The front cover of an electrical box weighs about 8 kg and carries a socket that slides on to a square shaft. Two of these parts, one near each end of the cover, guide it and hold it while its screws are out. Distances count back from the cover's inner face with the cover shut.

- The box's lip starts at 6 mm and is 1.5 mm thick. It has an upright slot 4 mm wide and 17 mm high for this part.
- The shaft meets its socket when the cover is still 20 mm from shut. The cover must be guided before that.
- The unscrewed cover must hang by itself, clear of the shaft, and lift off without tools.
- One part may have to take the whole 80 N.
- The same piece must serve both ends, turned half round.
- Indoors; 2,000 a year.

A flat strip through the slot does both the guiding and the hanging. It is 2 mm galvanised steel, 16 mm high, laser cut and bent once; the 20 mm foot is spot-welded to the cover before painting.

The leg is 54 mm long, so it enters the lip with the cover 48 mm from shut, 28 mm before the shaft arrives. Chamfers of 6 mm at the tip help it find the slot.

A notch 6 mm wide and 3 mm deep drops over the lip when the cover stands 27 to 31 mm out, where the shaft is free of its socket. Both edges are notched, so the piece works either way up.

With all 80 N on one hook, the lever from foot to notch is about 36 mm: 80 × 36 / 85 mm³ = 34 MPa in the leg. The foot is the weak spot, since the same moment twists it between the bend and the weld: 80 × 36 / (0.307 × 16 × 2²) = 147 MPa in shear, where 0.307 belongs to a flat eight times as wide as thick. That takes a yield strength of 147 × √3 = 255 MPa. Plain galvanised sheet such as DX51D guarantees none, so the hook must be ordered in S350GD, whose 350 MPa leave a margin of 1.4.

The part in OpenSCAD (millimetres):

```openscad
// Cover hook.

$fn = 96;

CHASSIS = 2;
HOOK_H = 16;
HOOK_L = 54;
HOOK_NOTCH = 36;

foot = 20;
tip_chamfer = 6;
notch = 6;
eps = 0.01;

function arc(c, r, from, to, n = $fn / 4) =
    [for (i = [0:n]) let (a = from + (to - from) * i / n) c + r * [cos(a), sin(a)]];

// Sheet of thickness t folded into an L; the inside radius is t.
module bent(t, foot, leg, h) {
    c = [1.5 * t, 2 * t];
    linear_extrude(h, center = true)
        polygon(concat(
            [[foot, 0]],
            arc(c, 2 * t, 270, 180),
            [[-t / 2, leg], [t / 2, leg]],
            arc(c, t, 180, 270),
            [[foot, t]]
        ));
}

module tip_cutter() {
    rotate([90, 0, 90])
        linear_extrude(CHASSIS + 2 * eps, center = true)
            polygon([
                [HOOK_L - tip_chamfer - eps, HOOK_H / 2 + eps],
                [HOOK_L + eps, HOOK_H / 2 - tip_chamfer - eps],
                [HOOK_L + eps, HOOK_H / 2 + eps]
            ]);
}

difference() {
    bent(CHASSIS, foot, HOOK_L, HOOK_H);
    for (s = [0, 1])
        mirror([0, 0, s]) {
            tip_cutter();
            translate([0, HOOK_NOTCH, HOOK_H / 2])
                cube([CHASSIS + 2 * eps, notch, notch], center = true);
        }
}
```
